The foot of a six-joint robot arm bolts to an upright plate, and its first joint plugs into it. That foot is your part.

Measure from the plate's face, on the joint's axis. The plate has a 100 mm bore and four M10 threads on a 188 mm circle, at 45° to the vertical. It ends 110 mm below the axis. The joint's output flange, which stands still while the housing turns, has a 140 mm spigot, 18 long, whose shoulder comes to 46 mm from the plate. The spigot carries twelve M6 threads, pointing outward, 9 mm from the shoulder. Power and signal leads pass along the axis.

The joint twists the foot with up to 802 N m, and the outstretched arm bends it with about 660 N m. A cloth cover slides over the outside, so no screw heads may stand out around the spigot. 40 a year.

Everything here is round and concentric, so I turn it from 6061-T6 bar; pilot, flange and socket follow one axis.

A 99.95 mm pilot, 4 mm long, centres it in the plate. The flange is 212 mm across and 14 thick, 4 mm short of the plate's lower edge. In bending, the two upper screws pull against the lower rim about 172 mm away: 660 / 0.172 / 2 = 1.9 kN each, light for M10.

The barrel is 154 mm outside, which leaves 9 mm between it and the M10 heads. Its socket is 140 mm, 18.5 deep, with a lead-in at the mouth and a 7 mm wall. That wall takes twelve M6 countersunk screws flush, so the cover slides over them. At 802 N m each sees 802 / 0.07 / 12 = 0.95 kN. An 84 mm opening through the foot passes the leads.

CAD program (CadQuery, mm):

```python
"""Arm base."""

import math
import cadquery as cq

SLIP = 0.05
COLLAR_L = dict(bore=140, outside=154, depth=18, screw=6, count=12)
BASE_H, BASE_D, BASE_T, BASE_PCD, BASE_PILOT = 46, 212, 14, 188, 100
CLEAR = {3: 3.4, 4: 4.5, 5: 5.5, 6: 6.6, 8: 9, 10: 11, 12: 13.5, 16: 17.5}
EDGE = 0.5


def countersink(body, places, d, depth):
    """For ISO 10642 screws."""
    for place in places:
        body = (
            body.copyWorkplane(cq.Workplane(place))
            .pushPoints([(0, 0)])
            .cskHole(CLEAR[d], 2.24 * d, 90, depth)
        )
    return body


def collar_screws(c, mouth):
    """Radial screws of a collar whose mouth is at z = mouth, looking outward."""
    places = []
    for k in range(c["count"]):
        angle = math.radians(360 * (k + 0.5) / c["count"])
        x, y = math.cos(angle), math.sin(angle)
        origin = (c["outside"] / 2 * x, c["outside"] / 2 * y, mouth - c["depth"] / 2)
        places.append(cq.Plane(origin=origin, xDir=(0, 0, 1), normal=(x, y, 0)))
    return places


c = COLLAR_L
bore, pilot, rim = 84 / 2, (BASE_PILOT - SLIP) / 2, BASE_D / 2
outside, seat, ledge = c["outside"] / 2, c["bore"] / 2, c["bore"] / 2 - 3
seat_z = BASE_H - c["depth"] - 0.5

# Half the section, with its square outside corners broken
base = (
    cq.Workplane("XZ")
    .polyline([
        (bore, -4 + EDGE),
        (bore + EDGE, -4),
        (pilot - EDGE, -4),
        (pilot, -4 + EDGE),
        (pilot, 0),
        (rim - EDGE, 0),
        (rim, EDGE),
        (rim, BASE_T - EDGE),
        (rim - EDGE, BASE_T),
        (outside, BASE_T),
        (outside, BASE_H - EDGE),
        (outside - EDGE, BASE_H),
        # The seat for the next part's spigot, with its lead-in
        (seat + 0.5, BASE_H),
        (seat, BASE_H - 0.5),
        (seat, seat_z),
        (ledge, seat_z),
        (ledge, 10),
        (bore + EDGE, 10),
        (bore, 10 - EDGE),
    ])
    .close()
    .revolve(360, (0, 0, 0), (0, 1, 0))
)

base = countersink(base, collar_screws(c, BASE_H), c["screw"], (c["outside"] - c["bore"]) / 2 + 1)

base = (
    base.copyWorkplane(cq.Workplane("XY", origin=(0, 0, BASE_T)))
    .polarArray(BASE_PCD / 2, 45, 360, 4)
    .hole(CLEAR[10], BASE_T)
)

result = base
```
